- Carries the spindle, motor and drain of a spin coater on four posts.
- Datum: spindle axis; x to the right, y to the rear.
- Posts: M4 screws at (±51, −27) and (±51, 82).
- Bearing housing on top: two 4 mm dowels at (±29, 0), four M4 screws on radius 29 at 30°, 150°, 210° and 330°.
- Vacuum chamber below: 29.97 mm spigot, 5.5 mm high, on the axis; M3 at (±13, ±13). Its seal must run true with the spindle.
- Motor below, 64.3 mm behind the spindle: pilot 54 mm, four M4 on a 70 mm circle. It slides 5 mm forward to free the belt and 2 mm back to tension it. It calls for a plate of at least 115 × 115 × 5 mm.
- Drain block: M4 from below at (−45, −4) and (−45, 18).
- Earth screw M4 at (−51, 93); cable clips M3 at (−57, −8) and (−57, −16).
- A hand may press 100 N on the bowl's rim, 70 mm from the axis.
- 100 a year.

Seal and spindle have to share one axis, though they are fixed from opposite sides. So the 30 mm register for the chamber and the 3.98 mm press holes for the housing's dowels are cut in one set-up, with the motor's slots.

- The plate is 120 × 136 × 6 mm, in 6061. That reaches round all four posts and exceeds what the motor asks for.
- A hand on the front rim presses 43 mm outside the front posts and lifts the rear ones with 100 × 43 / 109 = 39 N. On the rear rim it presses 97 mm behind the front posts and loads the rear ones with 100 × 97 / 109 = 89 N. Beside the motor opening that bends the plate by at most 89 × 50 = 4,450 N·mm. Over 394 mm³ this is 11 MPa, and 23 MPa if one side of the opening took it all, which 6061 bears easily.
- The motor's pilot runs in a slot 54.4 mm wide, its screws in slots of 4.5 mm. All have 7 mm of travel, for freeing and tensioning the belt.
- Housing, chamber, clips and earth screw into threads in the plate. Posts and drain block have 4.5 mm clearance holes.
- The metal stays bare, so the earth screw bonds what stands on it.

The model, in build123d:

```python
"""Drive plate."""

import math
from build123d import *

SIDES = (-1, 1)
CLEAR = {3: 3.4, 4: 4.5}  # clearance holes
DRAIN_X = -45
BLOCK_SCREWS = (-4, 18)
PLATE_T = 6
PLATE_W = 120
PLATE_FRONT = -36
PLATE_BACK = 100
PLATE_R = 6
POSTS = [(s * 51, y) for y in (-27, 82) for s in SIDES]  # from the spindle
REGISTER = 30
HOUSING_SCREW_R, HOUSING_SCREW_TURNS = 29, (30, 150, 210, 330)
HOUSING_SCREWS = [(HOUSING_SCREW_R * math.cos(math.radians(a)), HOUSING_SCREW_R * math.sin(math.radians(a))) for a in HOUSING_SCREW_TURNS]
DOWEL_TIGHT = 3.98
DOWELS = [(s * HOUSING_SCREW_R, 0) for s in SIDES]  # they centre the bearing housing on the plate's register
CHAMBER_SCREWS = [(sx * 13, sy * 13) for sx in SIDES for sy in SIDES]
BELT_PITCH = 2
BELT_TEETH = 110
MOTOR_TEETH, SPINDLE_TEETH = 60, 30
LARGE_R, SMALL_R = (teeth * BELT_PITCH / (2 * math.pi) for teeth in (MOTOR_TEETH, SPINDLE_TEETH))
BELT_FREE = (BELT_TEETH - (MOTOR_TEETH + SPINDLE_TEETH) / 2) * BELT_PITCH
CENTRES = round((BELT_FREE + math.sqrt(BELT_FREE ** 2 - 8 * (LARGE_R - SMALL_R) ** 2)) / 4, 2)  # closes the belt
MOTOR_PILOT = 54
MOTOR_HOLE_R = 35
CLIPS_AT = [(-57, -8), (-57, -16)]  # the phase cable's clip under the drive plate, the sensor cable's on top of it
MOTOR_HOLES = [(MOTOR_HOLE_R * math.cos(math.radians(a)), MOTOR_HOLE_R * math.sin(math.radians(a))) for a in range(45, 360, 90)]
BELT_SLACK, BELT_TAKE_UP = 5, 2  # the motor slides forward until the belt passes the pulley's flange, and back to tension it
MOTOR_TRAVEL, MOTOR_SLOT_Y, MOTOR_SLOT = BELT_SLACK + BELT_TAKE_UP, CENTRES + (BELT_TAKE_UP - BELT_SLACK) / 2, MOTOR_PILOT + 0.4
BOND_AT = (-51, 93)  # the drive plate's earth screw, from the spindle
PLATE_TAPS = {4: [*HOUSING_SCREWS, BOND_AT], 3: [*CHAMBER_SCREWS, *CLIPS_AT]}

with BuildPart() as plate:
    with BuildSketch():
        with Locations((0, (PLATE_FRONT + PLATE_BACK) / 2)):
            RectangleRounded(PLATE_W, PLATE_BACK - PLATE_FRONT, PLATE_R)
        Circle(REGISTER / 2, mode=Mode.SUBTRACT)
        with Locations((0, MOTOR_SLOT_Y)):  # 60 square motor face: pilot 54, four holes on a circle of 70
            SlotCenterToCenter(MOTOR_TRAVEL, MOTOR_SLOT, rotation=90, mode=Mode.SUBTRACT)
            with Locations(*MOTOR_HOLES):
                SlotCenterToCenter(MOTOR_TRAVEL, CLEAR[4], rotation=90, mode=Mode.SUBTRACT)
    extrude(amount=PLATE_T)
    with Locations(*POSTS, *[(DRAIN_X, y) for y in BLOCK_SCREWS]):
        Hole(CLEAR[4] / 2)
    with Locations(*DOWELS):
        Hole(DOWEL_TIGHT / 2)
    for size, points in PLATE_TAPS.items():
        with Locations(*points):
            Hole(size / 2)

result = plate.part
```
